Tightening this part squeezes a rubber seal onto the mains cable of a cabinet heater. It is screwed onto the outer end of the gland's body by the installer.

Datum: the body's outer end face, positive away from the body.

- Body thread: M32 x 1.5, from 0 back to -16.5
- Hexagon on the body: 35 mm across flats, its near face at -19
- Pressure ring on the seal: 24.7 mm outside, 14.5 mm bore, outer face at +3 when the seal is tight; some cables need it up to 3 mm deeper
- Cable: up to 14 mm, leaves along the axis
- Cable pull: 280 N outwards, passed on by the pressure ring
- Tool: gland pliers or a strap wrench
- Room: a flat plate lies 26 mm from the axis
- Environment: salt air, gas-hazard area
- Need: 1,000 a year

A threaded cup with a hole in its floor turns the installer's torque into a push on the pressure ring. It is turned from round bar in brass C360, which cuts clean threads.

The outside is 40 mm, which leaves 6 mm to the plate for a strap. Twenty milled flutes, 0.8 mm deep and 17 mm long, keep the tool from slipping.

The cup is 24 mm long with a 5 mm floor. With the floor on the ring at +3, the mouth lies at -16, 3 mm from the body's hexagon. The floor is also 3 mm from the body's end, so the full extra travel is there. A relief 2.5 mm wide at the bottom of the thread lets the threading tool run out.

The hole is 14.5 mm, so a 14 mm cable passes while the pressure ring rests on a broad face. A square outer edge on the hole could cut the cable's sheath where the cable bends or is tugged. That edge is therefore rounded to a radius of 3 mm, which leaves 2 mm of straight hole and the ring's face whole. At the relief, even with the flutes' depth taken off all round, over 300 mm² of wall remains: 280 N gives less than 1 MPa.

The model, in CadQuery:

```python
"""Gland cap.

z = 0 is its mouth, at -16 from the brief's datum when the seal is tight; z is positive away from the body.
"""

import cadquery as cq

RELIEF_W = 2.5
EASE = 1
GLAND_BORE = 14.5
CAP_THREAD = 32
CAP_RELIEF = 32.5
CAP_D = 40
CAP_L = 24
CAP_FLOOR = 5
CAP_CHAMFER = 3
EXIT_R = 3  # the cable bends over it
FLUTES, FLUTE_D, FLUTE_DEEP, FLUTE_L = 20, 3, 0.8, 17


def turned(profile):
    """A profile of (diameter, z) revolved."""
    return (
        cq.Workplane("XZ")
        .polyline([(d / 2, z) for d, z in profile])
        .close()
        .revolve(360, (0, 0), (0, 1))
    )


floor = CAP_L - CAP_FLOOR
cap = turned([(CAP_THREAD, 0), (CAP_D - 2 * EASE, 0), (CAP_D, EASE), (CAP_D, CAP_L - CAP_CHAMFER),
              (CAP_D - 2 * CAP_CHAMFER, CAP_L), (GLAND_BORE, CAP_L), (GLAND_BORE, floor),
              (CAP_RELIEF, floor), (CAP_RELIEF, floor - RELIEF_W), (CAP_THREAD, floor - RELIEF_W)])
cap = cap.faces(">Z").edges(cq.selectors.RadiusNthSelector(0)).fillet(EXIT_R)  # the hole's outer edge
flutes = (
    cq.Workplane("XY")
    .polarArray((CAP_D + FLUTE_D) / 2 - FLUTE_DEEP, 0, 360, FLUTES)
    .circle(FLUTE_D / 2)
    .extrude(FLUTE_L)
)

result = cap.cut(flutes)
```
